On a kitchen faucet the parked spray hangs in a hook, and this part holds the hook out from the upright tube. With the tube's axis as datum, a clamp offers a flat 14 mm boss face at 26 mm with an M8x1 hole 11.5 mm deep, and the hook's flat tail begins at 102.3 mm with an M6 hole 7.5 mm long that opens into the hook's throat. The hook's centre is at 119.8 mm, where someone may lean with 100 N downward; the hook must be set upright whatever angle the arm stops at, and locked there by an M6 nut 3 mm thick. It gets splashed and wiped daily, and 3,000 are needed a year.

At the clamp, 100 N makes 9.4 N m. A bare M8 stud would see 9,380 / 28 = 330 MPa at its 6.6 mm undercut and bend. So the arm has a 12 mm hexagon whose face is pulled hard against the boss; the face takes the bending and the stud mainly tension. Hexagon brass bar gives that shape by turning alone, and the part is chromed.

The shank is 9 mm and sees 125 MPa beside the hexagon. At 7 mm it would see about 267 MPa, more than half-hard brass stands.

The outer end is M6 and enters the hook by 7 mm, so it stays 0.5 mm short of the throat. Between shank and hook I leave 4.7 mm: 3 for the nut and 1.7 for turning the hook upright, which takes up to 1 mm. This thread is the weak spot, at about 200 MPa under full load.

The model, in CadQuery:

```python
"""Hook arm. Z runs along it toward the hook, from 0 at the clamp's boss face, 26 mm out from the tube's axis."""

from math import cos, pi, radians, tan
import cadquery as cq

M6 = (6, 1)
M8F = (8, 1)
HOOK_Z = 407
COLLAR_BOSS = 26
ARM_THREAD = 11
ARM_D = 9
ARM_AF = 12
HOOK_TAIL = 17.5
HOOK_THREAD = 7
GUN_X = -89.5
GUN_Z = 245
GUN_LEAN = 11
HOOK_SHIFT = 1.2
HOOK_X = GUN_X - (HOOK_Z - GUN_Z) * tan(radians(GUN_LEAN)) + HOOK_SHIFT
ARM_L = -HOOK_X - HOOK_TAIL - COLLAR_BOSS


def profile(*corners):
    """Half the section of a round piece, from corners (diameter, z)."""
    return cq.Workplane("XZ").polyline([(d / 2, z) for d, z in corners]).close()


def outside_hexagon(af, z):
    """What is cut away round a hexagon."""
    return cq.Workplane("XY", origin=(0, 0, z)).circle(af).polygon(6, af / cos(pi / 6))


def nut_rim(af, z0, z1):
    """Corners of a hexagon's section from z0 to z1, chamfered at both faces."""
    over, edge = af / cos(pi / 6), 0.05 * af
    return (af - 0.4, z0), (over, z0 + edge), (over, z1 - edge), (af - 0.4, z1)


def arm_stub():
    """Corners of the threaded end that a collar takes."""
    return (0, 1 - ARM_THREAD), (6.6, 1 - ARM_THREAD), (M8F[0], 1.7 - ARM_THREAD), (M8F[0], -1.6), (6.6, -1.6), (6.6, 0)


tip = ARM_L + HOOK_THREAD
arm = (
    profile(
        *arm_stub(),
        *nut_rim(ARM_AF, 0, 4),
        (ARM_D, 4),
        (ARM_D, ARM_L - 4.7),
        (M6[0], ARM_L - 4.7),
        (M6[0], tip - 0.7),
        (M6[0] - 1.4, tip),
        (0, tip),
    )
    .revolve(360, (0, 0, 0), (0, 1, 0))
    .cut(outside_hexagon(ARM_AF, 0).extrude(4))
)

result = arm
```
